This shaft passes the drive for a welding robot's last axis from a bevel gear to a larger wheel. It turns at up to 7,050 rpm and carries 0.6 N m at most. Positions run along the shaft from the bevel gears' apex.

- Bevel gear: bore 8 mm, from 8 to 20 mm, held by a 2 mm cross pin at 16 mm.
- Bearings: 8 × 16 × 5 mm, at 20 to 25 and 35 to 40 mm; inner rings 10.6 mm outside, pressed on.
- Wheel: 56 teeth, normal module 1, left-hand helix of 19.6°, teeth from 40.5 to 46 mm, axis 43 mm away.
- Greased; both directions, many starts.
- 400 shafts a year.

The centre distance sets the tooth count: 2 × 43 × cos 19.6° = 81 teeth in all, so 25 for the pinion, right-handed to suit the wheel. Its pitch diameter is 26.5 mm, and the teeth pass at π × 0.0265 × 7,050 / 60 = 9.8 m/s.

I make shaft and teeth in one piece. A separate gear would need a fastening in the half millimetre beside the bearing. The teeth are 6 mm wide, half a millimetre more than the wheel's at the free end, so a pinion that sits slightly too far back still covers the wheel.

16MnCr5 is turned, hobbed and case-hardened, for hard flanks on a tough core. The 8 mm journal is ground last, to 8.004 mm, so that the inner rings sit tight. A step of 10.4 mm stops the front ring and stays inside its 10.6 mm rim. A journal ground right up to this step ends in a fillet left by the grinding wheel, which can hold the ring off the step, as the ring's chamfer may be only 0.2 mm. So a relief is turned there first, 7.8 mm in diameter from 39 to 40 mm, and the grinding wheel runs out in it. The ring keeps 4 of its 5 mm of seat. At the other end a 2 mm cross hole takes the bevel gear's pin. Our shop cannot grind gears, so the flanks stay as hardened.

The part in CadQuery (millimetres):

```python
"""Pinion shaft."""

import math
import cadquery as cq

FLANGE_DISTANCE = 100
LEAD_IN = 0.2


def flank(module, teeth, r, backlash, helix=0):
    """Half the angle of a 20 degree involute tooth at radius r."""
    slant = math.cos(math.radians(helix))
    pressure = math.atan(math.tan(math.radians(20)) / slant)
    roll = math.acos(min(module / slant * teeth / 2 * math.cos(pressure) / r, 1))
    return math.degrees((math.pi / 2 - backlash / module) / teeth + math.tan(pressure) - pressure - math.tan(roll) + roll)


def gear_radius(module, teeth, helix=0):
    return module * teeth / 2 / math.cos(math.radians(helix))


def polar(r, angle):
    return r * math.cos(math.radians(angle)), r * math.sin(math.radians(angle))


def helical_teeth(module, teeth, helix, low, high):
    """Right-handed if the helix is positive, with a tooth on +x at the lower end."""
    pitch = gear_radius(module, teeth, helix)
    root, tip = pitch - 1.25 * module, pitch + 1.05 * module
    side = [(r, flank(module, teeth, r, BACKLASH, helix)) for r in (root + 0.35 * module, pitch, tip)]
    side = [(root, side[0][1] + math.degrees(0.25 * module / root)), *side]

    profile = cq.Workplane("XY", origin=(0, 0, low))
    for k in range(teeth):
        middle = 360 * k / teeth
        p = [polar(r, middle - a) for r, a in side] + [polar(r, middle + a) for r, a in reversed(side)]
        profile = profile.lineTo(*p[0]) if k else profile.moveTo(*p[0])
        profile = (
            profile.lineTo(*p[1])
            .threePointArc(p[2], p[3])
            .lineTo(*p[4])
            .threePointArc(p[5], p[6])
            .lineTo(*p[7])
        )
    twist = math.degrees((high - low) * math.tan(math.radians(helix)) / pitch)
    return profile.close().twistExtrude(high - low, twist)


BACKLASH = 0.06
J6_GEAR_HEIGHT = 30
J6_GEAR_HUB_END = 16
J6_MODULE = 1
J6_PINION_TEETH = 25
J6_WHEEL_TEETH = 56
PINION_Y = -43
J6_HELIX = math.degrees(math.acos(J6_MODULE * (J6_PINION_TEETH + J6_WHEEL_TEETH) / (-2 * PINION_Y)))
J6_PINION_TIPS = round(2 * (gear_radius(J6_MODULE, J6_PINION_TEETH, J6_HELIX) + J6_MODULE), 1)
WRIST_JOINT = 40
SMALL_BEARING, JOURNAL = (8, 16, 5), 8.004  # 688, on a k5 seat
CROSS_PIN = 2
MITRE_PIN = 16
J6_TEETH = (WRIST_JOINT + 0.5, FLANGE_DISTANCE - 8 - J6_GEAR_HEIGHT - J6_GEAR_HUB_END)
PINION_RELIEF = (7.8, 1)  # diameter and width, where the grinding wheel runs out before the step
START, END = 9, J6_TEETH[1] + 0.5
COLLAR = 10.4

# (radius, height) from the bottom up, with a lead-in on each edge that stands out
PINION_SHAFT = [
    (0, START),
    (JOURNAL / 2 - LEAD_IN, START),
    (JOURNAL / 2, START + LEAD_IN),
    (JOURNAL / 2, WRIST_JOINT - PINION_RELIEF[1]),
    (PINION_RELIEF[0] / 2, WRIST_JOINT - PINION_RELIEF[1]),
    (PINION_RELIEF[0] / 2, WRIST_JOINT),
    (COLLAR / 2 - LEAD_IN, WRIST_JOINT),
    (COLLAR / 2, WRIST_JOINT + LEAD_IN),
    (COLLAR / 2, J6_TEETH[0]),
    (J6_PINION_TIPS / 2 - LEAD_IN, J6_TEETH[0]),
    (J6_PINION_TIPS / 2, J6_TEETH[0] + LEAD_IN),
    (J6_PINION_TIPS / 2, END - LEAD_IN),
    (J6_PINION_TIPS / 2 - LEAD_IN, END),
    (0, END),
]

turned = cq.Workplane("XZ").polyline(PINION_SHAFT).close().revolve(360, (0, 0, 0), (0, 1, 0))
rod = cq.Workplane("XY").circle(SMALL_BEARING[1] / 2).extrude(J6_TEETH[1])
pin_hole = cq.Workplane("YZ", origin=(4, 0, MITRE_PIN)).circle(CROSS_PIN / 2).extrude(-9)

pinion = (
    helical_teeth(J6_MODULE, J6_PINION_TEETH, J6_HELIX, J6_TEETH[0], J6_TEETH[1] + 1)
    .union(rod)
    .intersect(turned)
    .cut(pin_hole)
)

result = pinion
```
